- Gives a concealed cup hinge a firm seat in a cabinet's front post, which is an open channel of thin sheet.
- Datum: the post's front face (y, rearward), the plane of its open edges (x, into the channel), the hinge's mid-height (z).
- Post: inner walls at y 1.2 and y 57.8; 18.8 deep inside.
- Hinge plate: 20 wide and 48 high, lies on x 0, centred at y 37.
- Hinge pivot, where the door's load acts: y -14, x 11.5.
- Two 4.2 mm tapping screws at y 37, z ±16, reach 6.5 past the plate.
- Load: a door of about 7.5 kg, its centre 292 from the pivots, on two hinges 470 apart. Each hinge takes 74 x 292/470 = 46 N sideways and 37 N down.
- Two hinges on each of two doors: 2,400 a year, for left and right posts alike.

The hinge plate is 20 mm wide and the channel is 56.6 mm open, so without a bridge the plate has nothing to sit on. The pad is that bridge: a flat piece of DC01, 56.6 x 80 x 2 mm, laser cut and welded between the post's walls.

- **Position:** its face lies level with the post's open edges, where the hinge expects its seat.
- **Thickness:** a 4.2 mm tapping screw has a pitch of 1.4 mm. In 2 mm it holds by more than one full turn; in 1.2 mm sheet it would not.
- **Height:** 80 mm leaves 16 mm beyond the plate at each end.
- **Strength:** with the door shut, the 46 N acts at the pivot, 15.2 mm in front of the post's front inner wall, so the pad's front edge bears 46 x (56.6 + 15.2)/56.6 = 58.4 N. As a beam across the channel, the pad bends most at the screws, 35.8 mm from that edge: 58.4 x 35.8 / (73.6 x 2²/6) = 43 MPa, with the holes taken off. DC01 yields at 140 MPa or more.
- **Holes:** two of 3.2 mm, 32 apart and 7.5 off the pad's centre line. They are symmetrical about mid-height, so one pad turns over to serve either post.

The model, in FreeCAD:

```python
"""Hinge pad.

The origin is the middle of its seat face, 29.5 behind the post's front face;
x runs rearward, y along the post and z into the channel.
"""

import FreeCAD as App
import Part
from FreeCAD import Vector

T = 1.2  # the post's sheet
PILOT = 3.2
CAB_Y = 63
SEAM_F = 122
PLATE_LINE = 37
PAD_T = 2

PLATE_X = CAB_Y + PLATE_LINE - (CAB_Y + SEAM_F) / 2  # from the middle of the pad
PLATE_HOLES = [Vector(PLATE_X, y, 0) for y in (-16, 16)]

# welded between both flanges of a front stile
width = SEAM_F - CAB_Y - 2 * T
pad = Part.makeBox(width, 80, PAD_T, Vector(-width / 2, -40, 0))
for p in PLATE_HOLES:
    pad = pad.cut(Part.makeCylinder(PILOT / 2, PAD_T + 2, p - Vector(0, 0, 1)))

result = pad
Part.show(result)
```
